- Stiffens the free edge of a 3 mm ABS cover on a floor scrubber. One goes under the roof, 45 mm ahead of its rear edge to clear the lid's hinges, one under the edge of the hinged tank lid. Both covers stand on feet 380 mm either side of the middle.
- The underside is flat for 690 mm across the machine. Hoses and tank caps leave 30 mm of height below it.
- Load: a person leaning on the middle of the edge with 200 N. It should give less than 5 mm.
- On the lid, it lies 231 mm from the hinge axis. The friction hinges can spare only 0.5 N m for its weight.
- No screw heads may show on top.
- Damp air. 600 a year.

The hinges set the weight: 0.5 N m at 231 mm allows 0.22 kg. A square aluminium tube of 20 × 20 × 1.5 mm, 660 mm long, weighs 0.20 kg. The same tube in steel would weigh almost three times as much, and the lid would fall shut.

Taken as a beam on its ends, the tube bends under 200 N by 200 × 660³ / (48 × 69,000 × 6,370) = 2.7 mm, at 52 MPa. That is the tube alone. Its ends hang on the ABS, 50 mm short of the cover's feet, and 2.3 mm is left for what the ABS gives there. A strip of ABS 150 mm wide, with half the load, bends there by 100 × 50³ / (3 × 2,300 × 338) = 5.4 mm, so the lid misses the limit, at about 8 mm. Feet on the tube itself would be too heavy: the hinges have only 0.02 kg to spare. Instead, the tank bars' designer is asked to weld a bracket onto the steel bar below the lid, under each end of the tube: 3 mm steel, 40 mm wide and 63 mm high, with a leaf that reaches back under the tube's whole width. That leaves the tube's own 2.7 mm. Press the edge of a lid with 200 N before the first batch; it must give less than 5 mm.

With the tube alone, the roof misses the limit too. Its edge overhangs the tube by 45 mm, and a strip of ABS 150 mm wide bends there by another 200 × 45³ / (3 × 2,300 × 338) = 7.8 mm, which makes 10.5 mm even before the tube's ends give. So the tank bars' designer is also asked for a bracket at the middle of the steel bar below the roof: 3 mm steel, 70 mm wide, welded upright on the bar's rear edge, 15 mm behind the tube. Its leaf slopes with the roof, by 11°, and reaches back to 5 mm from the roof's edge, where it stands 80 mm above the bar. Under 200 N the bracket gives 200 × 20² × 80 / (210,000 × 158) = 0.2 mm, and the bar, 785 mm between its screws, 200 × 785³ / (48 × 210,000 × 19,200) = 0.5 mm. With up to 1 mm of gap over the leaf, the roof's edge gives less than 2 mm.

It is plain 6061-T6 stock, sawn to length, with no holes. A 20 mm flat face over the whole length gives the adhesive enough area, so nothing shows on top. It stops 15 mm short of each end of the flat, clear of the rounded shoulders. One length serves roof and lid.

The part in FreeCAD (millimetres):

```python
"""Cover rib. Bonded under the free edge of the roof, and of the lid."""

import FreeCAD as App
import Part
from FreeCAD import Vector


def block(width, length, z0, z1):
    return Part.makeBox(width, length, z1 - z0, Vector(-width / 2, -length / 2, z0))


RIB, RIB_WALL, RIB_LENGTH = 20, 1.5, 660

part = block(RIB, RIB, 0, RIB_LENGTH)
part = part.cut(block(RIB - 2 * RIB_WALL, RIB - 2 * RIB_WALL, 0, RIB_LENGTH))

result = part
Part.show(result)
```
